Air drives this piston 20 mm in a 32 mm bore to carry a gripper's magnets forward and back. Datum: the front stop face in the bore; the bore's floor lies 28.8 mm behind it.

- Front stop washer: 1.5 mm thick, 17 mm bore, between stop face and piston.
- Magnet yoke: with the piston forward, its rear face stands 8.1 mm ahead of the datum. Its pilot is 7.95 x 6 mm, sealed by an O-ring 7.5 x 1.5. A 0.3 mm shim, 9 x 15, lies between; an M4 x 10 cap screw holds it from behind.
- Rear buffer: ring 26 x 21.5 x 2 mm with a 26.8 x 0.7 mm lip; it alone touches the floor.
- Ring magnet 15 x 8 x 3 mm in the back, 2 mm from the floor when parked. It holds the piston there by a steel plate, 15.8 mm across, that stands 1.2 mm proud of the floor: 0.8 mm stays free between them.
- Seal: O-ring 28.5 x 2. Bearing: split ring, 29.5 mm bore, 31.88 mm outside, 1.9 mm wide.
- Thrust 483 N; light weight wanted. 3,000 a year.

The 28.8 mm of room less 20 of stroke, 1.5 of washer and 0.5 for the buffer leaves a piston 6.8 mm long. A stem 18 mm across reaches 9.3 mm forward to the shim. Aluminium 6061-T6 keeps the moving mass, and so the landing blows, small.

The head is 31.7 mm across, 0.15 mm clear of the bore all round. The seal's groove has a 28.5 mm root, which squeezes the 2 mm cord by an eighth. The bearing ring's groove lies behind it. A neck in the stem, 1.6 mm wide, holds the stop washer.

In front, an 8 mm bore centres the yoke, with a gland for its O-ring. Behind, stepped seats take buffer, magnet and screw head, with 3.8 mm of metal between screw seat and pilot bore.

Everything is round, so it is turned. Lands, grooves, shoulder and pilot bore come from one chucking and run true to each other.

CAD program (build123d, mm):

```python
"""Piston. z runs rearward from its front shoulder, which stands 1.5 behind the brief's datum when the piston is forward."""

from build123d import *

HEAD_L = 15
LEAD = 0.3  # lead-in of seats and pilots
M4_CLEAR = 4.5
BORE_D, BORE_L = 32, 30.6
BORE_LEAD = 0.6
STROKE = 20
SPIGOT_L = 1.8
FACE_WALL = 1.1
MAGNET_GAP = 0.3  # to the wall as the front damper touches; 0.24 at 6 bar, 0.15 under the blow of landing
NOSE_L = 8.7
PISTON_D, PISTON_L, PISTON_BREAK = 31.7, 6.8, 0.2
STEM_D = 18
SEAL_GROOVE_D, SEAL_GROOVE_W, SEAL_GROOVE_Z = 28.5, 2.4, 0.8  # squeezes the seal by an eighth
WEAR_GROOVE_D, WEAR_GROOVE_W, WEAR_GROOVE_Z = 29.5, 2, 4
PILOT_BORE_D, PILOT_BORE_L = 8, 6.5
GLAND_D, GLAND_L = 10.4, 2
SCREW_SINK_D, SCREW_SEAT_Z = 7.5, 1
MAGNET_L = 12
YOKE_L = 4
SHIM_T = 0.3
WASHER_HOLE = 17
WASHER_T = 1.5
WASHER_GROOVE_W = 1.6
STEM_L = HEAD_L + SPIGOT_L + WASHER_T + NOSE_L - FACE_WALL - MAGNET_GAP - MAGNET_L - YOKE_L - SHIM_T
DAMPER_D = 26
DAMPER_L = 2
LIP_GROOVE_D, LIP_GROOVE_W = 26.9, 0.8
REAR_GAP = BORE_L - SPIGOT_L - WASHER_T - STROKE - PISTON_L
REAR_SEAT_L = DAMPER_L - REAR_GAP
LATCH_L = 3
LATCH_SEAT_D = 15.2


def revolved(points):
    """A solid of revolution about z, from the corners (radius, z) of its half section."""
    with BuildPart() as part:
        with BuildSketch(Plane.XZ):
            with BuildLine():
                Polyline(*points, close=True)
            make_face()
        revolve(axis=Axis.Z)
    return part.part


def annulus(d, bore, z, length):
    """A plain ring from z rearward: the room of a groove."""
    return revolved([(bore / 2, z), (d / 2, z), (d / 2, z + length), (bore / 2, z + length)])


def damper_seat(mouth, depth):
    """The room of the damper in a rearward face, with the groove for its lip."""
    r, groove, floor = DAMPER_D / 2, LIP_GROOVE_D / 2, mouth - depth
    return revolved([(0, mouth), (r + LEAD, mouth), (r, mouth - LEAD), (r, floor + LIP_GROOVE_W),
                     (groove, floor + LIP_GROOVE_W), (groove, floor), (0, floor)])


r, stem, back = PISTON_D / 2, STEM_D / 2, PISTON_L - REAR_SEAT_L
gland, pilot, latch = GLAND_D / 2, PILOT_BORE_D / 2, LATCH_SEAT_D / 2
with BuildPart() as piston:
    add(revolved([(0, -STEM_L), (stem - BORE_LEAD, -STEM_L), (stem, BORE_LEAD - STEM_L), (stem, 0), (r - PISTON_BREAK, 0),
                  (r, PISTON_BREAK), (r, PISTON_L - PISTON_BREAK), (r - PISTON_BREAK, PISTON_L), (0, PISTON_L)]))
    # Grooves for front damper, seal and wear ring
    for root, width, z in ((WASHER_HOLE, WASHER_GROOVE_W, -WASHER_GROOVE_W), (SEAL_GROOVE_D, SEAL_GROOVE_W, SEAL_GROOVE_Z),
                           (WEAR_GROOVE_D, WEAR_GROOVE_W, WEAR_GROOVE_Z)):
        add(annulus(BORE_D, root, z, width), mode=Mode.SUBTRACT)
    # In front: the yoke's pilot bore and the gland of its seal
    add(revolved([(0, -STEM_L), (gland + LEAD, -STEM_L), (gland, LEAD - STEM_L), (gland, GLAND_L - STEM_L),
                  (pilot + LEAD, GLAND_L - STEM_L), (pilot, GLAND_L + LEAD - STEM_L), (pilot, PILOT_BORE_L - STEM_L),
                  (0, PILOT_BORE_L - STEM_L)]), mode=Mode.SUBTRACT)
    # Behind: seats of damper, latch magnet and screw
    add(damper_seat(PISTON_L, REAR_SEAT_L), mode=Mode.SUBTRACT)
    add(revolved([(0, back), (latch + LEAD, back), (latch, back - LEAD), (latch, back - LATCH_L), (0, back - LATCH_L)]), mode=Mode.SUBTRACT)
    with Locations((0, 0, PISTON_L)):
        CounterBoreHole(M4_CLEAR / 2, SCREW_SINK_D / 2, PISTON_L - SCREW_SEAT_Z)

result = piston.part
```
